- Covers the infrared sensors in the nose of a robot vacuum cleaner. It must pass infrared and hide the electronics.
- Datum: the sensor board's front face, at the middle of the window, with distances measured forward.
- The bumper's opening is 51 x 20 mm with 6 mm corners. The bumper's outer skin is 12.5 mm ahead at the middle, curved to a radius of about 171 mm and leaning back 2.2 degrees. Its wall is 2.5 mm thick. The window goes in from behind and is glued to it.
- The board is 56 x 18 x 1 mm, with two 2 mm holes 25.6 mm to each side of the middle. It is glued to the window's back.
- Foam baffles, 10 mm long, stand on the board and must touch the pane to keep stray light out.
- It takes knocks against furniture, household dust and wiping.
- 50,000 a year.

The pane must survive knocks and pass infrared, so it is dark polycarbonate, injection moulded and parted at its back.

It is a shallow cup. The 1.5 mm front follows the bumper's curve and lies 1.5 mm behind the skin, so walls and table legs meet the bumper first. A straight rail thinner than the opening's 20 mm, at its height, meets the pane instead: from the middle to the opening's ends the skin falls back 25.5² / (2 x 171) = 1.9 mm, more than the 1.5 mm. Only glue then keeps the pane from being pushed in, so it must run all round the opening's edge, not just on the ears. The cup's inner face is about 9.5 mm from the board, so the 10 mm baffles are squeezed a little and close the light path.

The 1.3 mm side walls start 0.05 mm inside the opening on each side and taper by 1 degree, which frees them from the mould and leads them in. An ear at each end bears on the bumper's inner face and sets the depth. Two 1.8 mm pegs on the back enter the board's 2 mm holes and place it.

CAD program (build123d, mm):

```python
"""Front window."""

import math
from build123d import *

BODY_R = 172.5
SKIN_DRAFT = 2.2
SKIN = 2.5  # wall of what shows
DRAFT = 1.0
SEAM_Z = 23.0
WINDOW_L, WINDOW_H, WINDOW_CORNER, WINDOW_Z = 51.0, 20.0, 6.0, 48.3
WINDOW_BACK = 159.0
FRONT_PEG_X = 25.6


def sin(angle):
    return math.sin(math.radians(angle))


def cos(angle):
    return math.cos(math.radians(angle))


def tan(angle):
    return math.tan(math.radians(angle))


def skin_r(z, inset=0.0):
    """Radius of the side wall at height z."""
    return BODY_R - inset - (z - SEAM_Z) * tan(SKIN_DRAFT)


def ahead(r, angle):
    """The place at radius r, so many degrees to the left of straight ahead."""
    return r * sin(angle), -r * cos(angle)


def facing(angle, r, z):
    """A plane on the body's side: x level, y up, z outward."""
    return Plane(origin=(*ahead(r, angle), z), x_dir=(cos(angle), sin(angle), 0), z_dir=(sin(angle), -cos(angle), 0))


def outline(*corners):
    """A closed sketch through corners (x, y) or (x, y, radius)."""
    points = [c[:2] for c in corners]
    if sum(a[0] * b[1] - a[1] * b[0] for a, b in zip(points, points[1:] + points[:1])) < 0:
        points.reverse()
    with BuildSketch() as sketch:
        Polygon(*points, align=None)
        for x, y, radius in (c for c in corners if len(c) > 2 and c[2]):
            fillet(sketch.vertices().sort_by_distance((x, y, 0))[0], radius)
    return sketch.face()


def rect(x0, x1, y0, y1, radius=0):
    with BuildSketch() as sketch:
        with Locations(((x0 + x1) / 2, (y0 + y1) / 2)):
            if radius:
                RectangleRounded(abs(x1 - x0), abs(y1 - y0), radius)
            else:
                Rectangle(abs(x1 - x0), abs(y1 - y0))
    return sketch.face()


def centred(length, width, radius=0, at=(0, 0)):
    return rect(at[0] - length / 2, at[0] + length / 2, at[1] - width / 2, at[1] + width / 2, radius)


def disc(d, at=(0, 0)):
    with BuildSketch() as sketch:
        with Locations(at):
            Circle(d / 2)
    return sketch.face()


def prism(sketch, z0, z1, draft=DRAFT, on=Plane.XY):
    """The sketch extruded from z0, where it is widest, to z1."""
    way = (0, 0, abs(z1 - z0))
    solid = Solid.extrude_taper(sketch, way, draft) if draft else Solid.extrude(sketch, way)
    return (solid if z1 > z0 else solid.mirror(Plane.XY)).moved(on.location * Pos(0, 0, z0))


def pad(sketch, z0, z1, draft=DRAFT, on=Plane.XY):
    add(prism(sketch, z0, z1, draft, on))


def turned(*corners, arc=360):
    """A section (r, z) revolved about z; a part of a ring lies evenly to both sides of -y."""
    solid = Solid.revolve(Plane.XZ * outline(*corners), arc, Axis.Z)
    return solid if arc == 360 else solid.rotate(Axis.Z, -90 - arc / 2)


def window_outline(more=0.0):
    return centred(WINDOW_L + 2 * more, WINDOW_H + 2 * more, WINDOW_CORNER + more)


def inner_y(x, z):
    """The bumper's inner face."""
    return -math.sqrt(skin_r(z, SKIN) ** 2 - x * x)


def pane(sketch, back):
    """A dark pane that follows the bumper's curve, as a shallow cup. z points outward from its rim."""
    wall = lambda inset: turned((0, 20), (skin_r(20, inset), 20), (skin_r(75, inset), 75), (0, 75)).rotate(Axis.Z, 90).moved(facing(0, back, WINDOW_Z).location.inverse())
    return prism(sketch(-0.05), 0, BODY_R - back) & wall(1.5), prism(sketch(-1.35), 0, BODY_R - back) & wall(3.0)


outside, inside = pane(window_outline, WINDOW_BACK)
with BuildPart() as window:
    add(outside)
    # ears that bear on the bumper's inner face, pegs for the board
    ear = -inner_y(WINDOW_L / 2 + 3, WINDOW_Z + 1.3) - WINDOW_BACK
    add([prism(rect(s * (WINDOW_L / 2 - 3), s * (WINDOW_L / 2 + 3), -1.3, 1.3), 0, ear) for s in (1, -1)])
    add(inside, mode=Mode.SUBTRACT)
    with Locations((FRONT_PEG_X, 0), (-FRONT_PEG_X, 0)):
        pad(disc(1.8), 0, -2.2, 0)

result = window.part
```
